- Access cover over the worm's adjusting end on a CNC rotary indexer. It comes off whenever backlash or end play is reset, and must seal again each time.
- Datum: the machined seat on the body's side, a round spot face 100 mm across. Depths run into the body.
- Pocket: 78 mm bore, concentric with the seat, with a 0.6 mm chamfer at its mouth.
- Four M5 tapped holes in the seat, 8.5 mm deep, on an 88 mm circle at 45° to the vertical.
- Screw heads inside the pocket come up to 6.5 mm below the seat.
- Inside: gear oil standing 68 mm above the pocket's centre, about 870 × 9.81 × 0.068 = 0.6 kPa.
- Outside: flood coolant and chips, every shift.
- Quantity: 400 a year, one per indexer.

Pressure hardly matters here: 0.6 kPa on a 78 mm bore is about 3 N. What matters is a joint that seals again after every adjustment. The cover is a plain disc turned from a sawn slug of C45, drilled and tapped in a jig, and painted on its outer face and rim only. Spigot, groove and seating face are masked, since a coat of 0.05 mm would use up the spigot's play in the bore.

- **Seal:** an O-ring round the spigot, not a flat gasket. The cover then seats metal to metal, and the squeeze does not depend on how hard the screws are pulled. The groove leaves 1.6 mm for a 2 mm cord, a 20% squeeze.
- **Groove position:** it starts 1.5 mm below the seat, past the bore's 0.6 mm chamfer.
- **Spigot:** 77.9 mm across, with a 0.8 mm chamfer to start it in the bore. It is 6 mm long, which leaves 0.5 mm to the screw heads behind it.
- **Flange:** 98 mm across, so it lies inside the spot face with 1 mm to spare all round, and 5 mm thick. Four 5.5 mm holes take the M5 screws.
- **Removal:** a smooth disc gives no hold for drawing the spigot out against its O-ring, so two M5 threads go through the flange, opposite each other on the 88 mm circle and midway between the screw holes. Two of the cover's own screws, 12 mm long, reach 7 mm past the flange there and push the 6 mm spigot clear. The threads are plugged for painting, and packed with grease at each fitting to keep chips out.

The part in build123d (millimetres):

```python
"""Worm cover."""

from math import cos, radians, sin, tan
from build123d import *

CLEAR = {3: 3.4, 4: 4.5, 5: 5.5, 6: 6.6, 8: 9}


class Holes:
    """Like holes under a plane. Tapped ones are drawn at the major diameter."""

    def __init__(self, plane, places, d, depth, pitch=0, through=False, seat=(), reamed=False, flat=False):
        self.plane, self.places, self.d = plane, places, d
        self.depth = depth  # of the full diameter, or of the thread
        self.pitch, self.through = pitch, through
        self.seat = seat  # counterbore: diameter, depth
        self.reamed = reamed
        self.flat = flat  # a blind hole with a flat floor

    @property
    def core(self):
        return round((self.d - self.pitch) * 4) / 4 if self.d > 13 else round(self.d - self.pitch + 0.001, 1)

    @property
    def drilled(self):
        return self.depth + (0 if self.through else 2 * self.pitch + self.reamed)

    def at(self, lift=0.0):
        return [self.plane.location * Pos(u, v, lift) for u, v in self.places]


def passing(plane, places, size, depth, seat=()):
    return Holes(plane, places, CLEAR[size], depth, through=True, seat=seat)


def polar(r, angle):
    return r * cos(radians(angle)), r * sin(radians(angle))


def ring(d, count, start=0.0, centre=(0, 0)):
    return [(centre[0] + u, centre[1] + v) for u, v in (polar(d / 2, start + 360 * k / count) for k in range(count))]


def chamfered(profile):
    """The corners of a profile; a third number breaks its corner by so much."""
    points = []
    for k, (u, v, *edge) in enumerate(profile):
        if edge:
            sides = [Vector(p[0] - u, p[1] - v).normalized() * edge[0] for p in (profile[k - 1], profile[(k + 1) % len(profile)])]
            points += [(u + s.X, v + s.Y) for s in sides]
        else:
            points.append((u, v))
    return points


def half_section(profile, grooves=()):
    """The sketch of a turned piece; a groove is (face radius, root radius, z, width)."""
    with BuildSketch(Plane.XZ) as sketch:
        Polygon(*chamfered(profile), align=None)
        for face, root, z, width in grooves:
            with Locations(((face + root) / 2, z + width / 2)):
                Rectangle(abs(face - root), width, mode=Mode.SUBTRACT)
    return sketch.sketch


def drill(*sets):
    """Sinks holes into the piece that is being built."""
    for h in sets:
        r, core = h.d / 2, h.core / 2 if h.pitch else h.d / 2 - 0.05 * h.reamed
        mouth = [(h.seat[0] / 2, 0), (h.seat[0] / 2, -h.seat[1]), (r, -h.seat[1])] if h.seat else [(r, 0)]
        floor = [(0, -h.depth)] if h.through or h.flat else [(core, -h.depth), (core, -h.drilled), (0, -h.drilled - core * tan(radians(20)))]
        with BuildPart(mode=Mode.PRIVATE) as tool:
            revolve(half_section(list(dict.fromkeys([(0, 0), *mouth, (r, -h.depth), *floor]))), Axis.Z)
        with Locations(*h.at()):
            add(tool.part, mode=Mode.SUBTRACT)


def under(z):
    return Plane((0, 0, z), (1, 0, 0), (0, 0, -1))


LEFT_SEAT_R = 50
TUBE_POCKET_R = 39
CAP_T, CAP_SPIGOT, CAP_R = 5, 6, TUBE_POCKET_R - 0.05
WORM_COVER = [(0, -CAP_T), (LEFT_SEAT_R - 1, -CAP_T, 1), (LEFT_SEAT_R - 1, 0), (CAP_R, 0), (CAP_R, CAP_SPIGOT, 0.8), (0, CAP_SPIGOT)]
CAP_GROOVES = [(CAP_R, TUBE_POCKET_R - 1.6, 1.5, 2.65)]
CAP_HOLES = passing(under(-CAP_T), ring(88, 4, 45), 5, CAP_T)
CAP_JACKS = Holes(under(-CAP_T), ring(88, 2), 5, CAP_T, 0.8, True)  # M5: two of the cover's screws push the spigot out

with BuildPart() as part:
    revolve(half_section(WORM_COVER, CAP_GROOVES), Axis.Z)
    drill(CAP_HOLES, CAP_JACKS)

result = part.part
```
